A small excavator's bucket is curled by a cylinder through a four-bar. This part is the member between the cylinder's end and the bucket.

Put the datum on the first pin's axis, in the arm's middle plane. That 12 mm pin also passes through two rockers, 44 mm apart inside, and through the cylinder's eye, which is 16 mm wide, 26 mm across and central. The cylinder comes from the side away from the bucket. The second pin, also 12 mm, lies 66 mm away and runs in two bucket ears, again 44 mm apart.

Both pins turn in bought flanged bushes: 16 mm outside, 10 long, with flanges 20 across and 1.5 thick. Leave 0.5 mm of play on each side. With its oil shut in, the cylinder can put 8.3 kN along the part. There is sand about. Forty a year.

Between 44 mm forks, two 1.5 mm flanges and 0.5 mm of play on each side leave a body 40 mm wide. Both ends are round, 12 mm in radius, so the 20 mm flanges bear fully. The bushes press into reamed 16 mm bores, 66 mm apart.

The cylinder's eye must sit in the middle of the first pin, so that end is slotted 17 mm wide. This leaves two cheeks of 11.5 mm, each long enough for its 10 mm bush. The slot runs 18 mm past the pin, 5 mm beyond the eye, and its 4 mm corner radii begin clear of the eye too.

The weakest section is the cheeks beside the bore: 2 x 8 x 11.5 = 184 mm². At 8.3 kN that is 45 MPa, so S235 is ample. Milled from one flat bar, the part needs no weld that could pull the bores out of line.

CAD program (build123d, mm):

```python
"""Push link."""

from collections import namedtuple
from functools import cache
from math import atan2, cos, degrees, dist, radians, sin, tan
from build123d import *

Bore = namedtuple("Bore", "at along d depth pitch blind sink seat", defaults=(0, False, 0, False))
DOWN = (0, 0, -1)
Joint = namedtuple("Joint", "pin stud thread tail bush flange bush_l head head_h")  # stud: the pin's thread; thread: that of the cylinder's rod
SMALL = Joint(12, 8, 10, 14, 16, 20, 10, 16, 5)
SIDE_PLAY = 0.5
STICK_W = 40
LINK_L, LINK_R, LINK_SLOT, LINK_SLOT_R = 66, 12, 18, 4
Tube = namedtuple("Tube", "bore od rod gland eye_w ball shank joint")
LIGHT = Tube(25, 35, 14, 28, 16, 26, 15, SMALL)


def polar(r, angle, origin=(0, 0)):
    return (origin[0] + r * cos(radians(angle)), origin[1] + r * sin(radians(angle)))


def heading(a, b):
    return degrees(atan2(b[1] - a[1], b[0] - a[0]))


def turn_at(a, b, c):
    """Degrees that the way a, b, c turns to the left at b."""
    return (heading(b, c) - heading(a, b) + 180) % 360 - 180


def banded(runs):
    """A face bounded by straight runs, with a tangent arc from each to the next."""
    with BuildSketch() as sketch:
        with BuildLine():
            for (start, end), (following, _) in zip(runs, runs[1:] + runs[:1]):
                Line(start, end)
                if dist(end, following) > 1e-6:
                    TangentArc(end, following, tangent=Vector(end) - Vector(start))
        make_face()
    return sketch.sketch


def rounded(corners):
    """A polygon of corners (x, y) or (x, y, radius)."""
    ring = list(zip(corners[-1:] + corners[:-1], corners, corners[1:] + corners[:1]))
    back = [b[2] * tan(radians(abs(turn_at(a, b, c))) / 2) if len(b) > 2 else 0 for a, b, c in ring]
    return banded([(polar(t, heading(b, c), b), polar(u, heading(c, b), c)) for (_, b, c), t, u in zip(ring, back, back[1:] + back[:1])])


def half_section(corners):
    """Corners (r, z), to be revolved about z."""
    return Plane.XZ * rounded(corners)


def hole_section(b):
    """Mouth, wall, the tap's run-out and the drill's point."""
    r, core, floor = b.d / 2, (b.d - b.pitch) / 2, b.depth + 2 * b.pitch
    mouth = [(0, 0), (b.sink / 2, 0), (r, b.sink / 2 - r)] if b.sink else [(0, 0), (r, 0)]
    runout = [(core, b.depth), (core, floor)] if b.pitch else []
    return mouth + [(r, b.depth)] + (runout + [(0, floor + core / tan(radians(59)))] if b.blind else [(0, b.depth)])


@cache
def hole_shape(b):
    return Solid.revolve(half_section(hole_section(b)).face(), 360, Axis.Z)


def drill(bores):
    """Cuts jig holes into the part that is being built."""
    if bores:
        add([hole_shape(b._replace(at=0, along=0)).moved(Location(Plane(b.at, z_dir=b.along))) for b in bores], mode=Mode.SUBTRACT)


LINK_BORES = [Bore((x, 0, STICK_W / 2), DOWN, SMALL.bush, STICK_W) for x in (0, LINK_L)]

with BuildPart() as part:
    with BuildSketch():
        with Locations((LINK_L / 2, 0)):
            SlotCenterToCenter(LINK_L, 2 * LINK_R)
    extrude(amount=STICK_W / 2, both=True)
    drill(LINK_BORES)
    with BuildSketch(Plane.XZ):
        RectangleRounded(2 * LINK_SLOT, LIGHT.eye_w + 2 * SIDE_PLAY, LINK_SLOT_R)
    extrude(amount=LINK_R, both=True, mode=Mode.SUBTRACT)

result = part.part
```
